- Joins a horizontal cross tube to an upright leg of a drone's landing skid.
- Datum: the point where the two tube axes cross, at right angles.
- Both tubes are 35 mm outside. The leg runs straight through; the cross tube's end stops 22 mm from the datum.
- The leg has a 5.5 mm cross hole at the datum, square to both tubes. The cross tube has an upright 5.5 mm hole 48 mm from the datum.
- Load: up to 1,250 N along the cross tube, either way, when the loaded aircraft slides sideways on landing.
- It must slide onto painted tubes and be replaceable in the field.
- Mud, rain and sun; 240 a year.

Two crossing sockets with bolt seats would take several set-ups to mill, and 240 a year is few for a mould with cores in two directions. Sintered PA12 needs no tool, and it is tough enough to take knocks.

Both bores are 35.4 mm, which leaves room for paint. The upright sleeve is 48 mm tall with a 3.8 mm wall. The side socket reaches 66 mm out, so it holds 44 mm of the cross tube. A 4 mm web separates the bores.

An M5 bolt through each tube stops it sliding or turning. Raised 14 mm pads give the bolt heads and nuts flat seats, and thicken the wall there to 4.8 mm. At 1,250 N the cross tube's bolt presses on 2 × 4.8 × 5 mm = 48 mm², or 26 MPa, roughly half of what PA12 bears.

The model, in CadQuery:

```python
"""Tee."""

import cadquery as cq

CLEAR = {3: 3.4, 4: 4.5, 5: 5.5, 6: 6.6, 8: 9}
SOCKET_D = 42
TEE_H = 48
TEE_REACH = 66
TEE_SEAT = 22
TEE_BOLT = 48
TEE_BORE = 35.4


def disc(d, plane, half, origin=(0, 0, 0)):
    """A cylinder reaching half its length to each side of the plane."""
    return cq.Workplane(plane, origin=origin).circle(d / 2).extrude(half, both=True)


def branch(d, a, b):
    """A cylinder along y from a to b."""
    return cq.Workplane("XZ", origin=(0, a, 0)).circle(d / 2).extrude(a - b)


tee = (
    cq.Workplane("XY", origin=(0, 0, -TEE_H / 2))
    .circle((SOCKET_D + 1) / 2)
    .extrude(TEE_H)
    .faces("<Z or >Z")
    .edges()
    .chamfer(1)
    .union(branch(SOCKET_D, 0, TEE_REACH))
    .union(disc(14, "YZ", SOCKET_D / 2 + 1.5))
    .union(disc(14, "XY", SOCKET_D / 2 + 1.5, (0, TEE_BOLT, 0)))
    .cut(disc(TEE_BORE, "XY", TEE_H))
    .cut(branch(TEE_BORE, TEE_SEAT - 0.3, TEE_REACH))
    .cut(disc(CLEAR[5], "YZ", SOCKET_D))
    .cut(disc(CLEAR[5], "XY", SOCKET_D, (0, TEE_BOLT, 0)))
)

result = tee
```
